The tail of our small robot rolls on a loose 12 mm steel ball, and it needs a holder that lets the ball turn every way without oil. The ball should go in by hand pressure and stay in when the robot is picked up.

Datum is the floor under the ball. The holder hangs from a level plate 2.7 mm thick, whose underside is 14.45 mm up. Two nylon push rivets come down through the plate, 8 mm to either side of the ball's centre. They are 3 mm thick and grip 4.5 mm in all, plate included. Below that their tails spread to 3.8 mm and need 2 mm of free depth. The load is up to 8 N, straight up through the ball. Dust and hair from classroom floors will get in. Plan for 20,000 a year.

Acetal slides dry on steel and springs back after a snap, and at this volume it is moulded.

The rivets' grip leaves 1.8 mm for the flange, which has an 8 mm ear round each 3.1 mm hole. Four prongs reach down to 2.4 mm above the floor. The gaps between them open towards the rivets, which clears their tails, and arch fore and aft, where dirt can fall out.

The seat is 12.2 mm in diameter. Below the ball's equator the prongs close to 11.4 mm, so each lip holds the ball by 0.3 mm. A 12.6 mm mouth leads it in. The load goes up into the solid middle of the flange.

The lips are undercuts. Four windows through the flange let blades of the mould reach them from above, so no slides are needed. The window walls lean 3 degrees so the steel shuts without galling; the prongs' outside has 0.6 degrees of draft.

The part in CadQuery (millimetres):

```python
"""Caster socket. Four prongs hold the ball below its equator. The origin is on the floor, under the ball."""

from math import radians, tan
import cadquery as cq

DRAFT = 0.6  # degrees, on the moulded pieces
WHEEL_D = 34.5
AXLE_Z = WHEEL_D / 2
BASE_Z = -2.8
BALL_D = 12
BALL_PLAY = 0.2
SOCKET_D, PRONG_W, PRONG_TIP_Z, PRONG_CHAMFER, ARCH_Z, ARCH_RISE = 17.2, 4.4, 2.4, 0.6, 8.5, 0.65
LIP_D, LIP_LAND, MOUTH_D = 11.4, 0.3, 12.6
LIP_WINDOW_R, LIP_WINDOW_W = 4.5, 4.6  # windows through the flange above the lips
SHUT_OFF = 3  # degrees, all round these windows, where the mould's blades shut on its core
FLANGE_T, FLANGE_R, EAR_D = 1.8, 1.5, 8
RIVET_X = 8
RIVET_HOLE = 3.1
SOCKET_TOP = AXLE_Z + BASE_Z
SLOPE = tan(radians(DRAFT))


def turned(profile):
    """A solid of revolution about z from its (r, z) corners."""
    return cq.Workplane("XZ").polyline(profile).close().revolve(360, (0, 0), (0, 1))


def lip_windows():
    """What is hollow above the four lips of the caster, up through its flange."""
    seat_r, centre = (BALL_D + BALL_PLAY) / 2, BALL_D / 2
    height = SOCKET_TOP - PRONG_TIP_Z
    spread = height * tan(radians(SHUT_OFF))
    window = (
        cq.Workplane("XY", origin=(seat_r / 2, 0, PRONG_TIP_Z))
        .rect(seat_r, LIP_WINDOW_W)
        .workplane(offset=height)
        .rect(seat_r + 2 * spread, LIP_WINDOW_W + 2 * spread)
        .loft(ruled=True)
        .val()
    )
    windows = (
        cq.Workplane("XY")
        .polarArray(LIP_WINDOW_R, 45, 360, 4)
        .eachpoint(lambda loc: window.moved(loc), combine=True)
    )
    around_ball = (
        cq.Workplane("XZ")
        .moveTo(0, centre - seat_r)
        .threePointArc((seat_r * 0.5 ** 0.5, centre - seat_r * 0.5 ** 0.5), (seat_r, centre))
        .lineTo(seat_r + (SOCKET_TOP - centre) * tan(radians(SHUT_OFF)), SOCKET_TOP)
        .lineTo(0, SOCKET_TOP)
        .close()
        .revolve(360, (0, 0), (0, 1))
    )
    return windows.intersect(around_ball)


seat_r, centre, flange_z = (BALL_D + BALL_PLAY) / 2, BALL_D / 2, SOCKET_TOP - FLANGE_T
lip_z = centre - (seat_r ** 2 - (LIP_D / 2) ** 2) ** 0.5
flank = PRONG_W / 2 ** 0.5
tip_r = SOCKET_D / 2 - (flange_z - PRONG_TIP_Z) * SLOPE

socket = (
    turned([(0, PRONG_TIP_Z), (tip_r, PRONG_TIP_Z), (SOCKET_D / 2, flange_z), (0, flange_z)])
    .faces("<Z")
    .edges()
    .chamfer(PRONG_CHAMFER)
)

for x, y in ((1, 0), (-1, 0), (0, 1), (0, -1)):  # open gaps at the rivets, arches fore and aft
    top = flange_z + 1 if x else ARCH_Z
    sections = []
    for reach in (flank + 0.5, SOCKET_D / 2 + 0.5):
        half = reach - flank
        sections.append(
            cq.Workplane(cq.Plane(origin=(x * reach, y * reach, 0), xDir=(-y, x, 0), normal=(x, y, 0)))
            .moveTo(-half, top)
            .lineTo(-half - 2 * SLOPE * top, 0)
            .lineTo(half + 2 * SLOPE * top, 0)
            .lineTo(half, top)
            .threePointArc((0, top + ARCH_RISE * half), (-half, top))
            .close()
            .val()
        )
    socket = socket.cut(cq.Workplane(obj=cq.Solid.makeLoft(sections, True)))

rivets = [(-RIVET_X, 0), (RIVET_X, 0)]
flange = (
    cq.Sketch()
    .circle(SOCKET_D / 2)
    .push(rivets)
    .circle(EAR_D / 2)
    .reset()
    .clean()
    .vertices(">Y or <Y")
    .fillet(FLANGE_R)
    .reset()
    .push(rivets)
    .circle(RIVET_HOLE / 2, mode="s")
    .reset()
)
socket = socket.union(cq.Workplane("XY", origin=(0, 0, flange_z)).placeSketch(flange).extrude(FLANGE_T))

socket = (
    socket.cut(cq.Workplane("XY", origin=(0, 0, centre)).sphere(seat_r))
    .cut(turned([(0, PRONG_TIP_Z), (MOUTH_D / 2, PRONG_TIP_Z), (LIP_D / 2, lip_z - LIP_LAND), (LIP_D / 2, centre), (0, centre)]))
    .cut(lip_windows())
)

result = socket
```
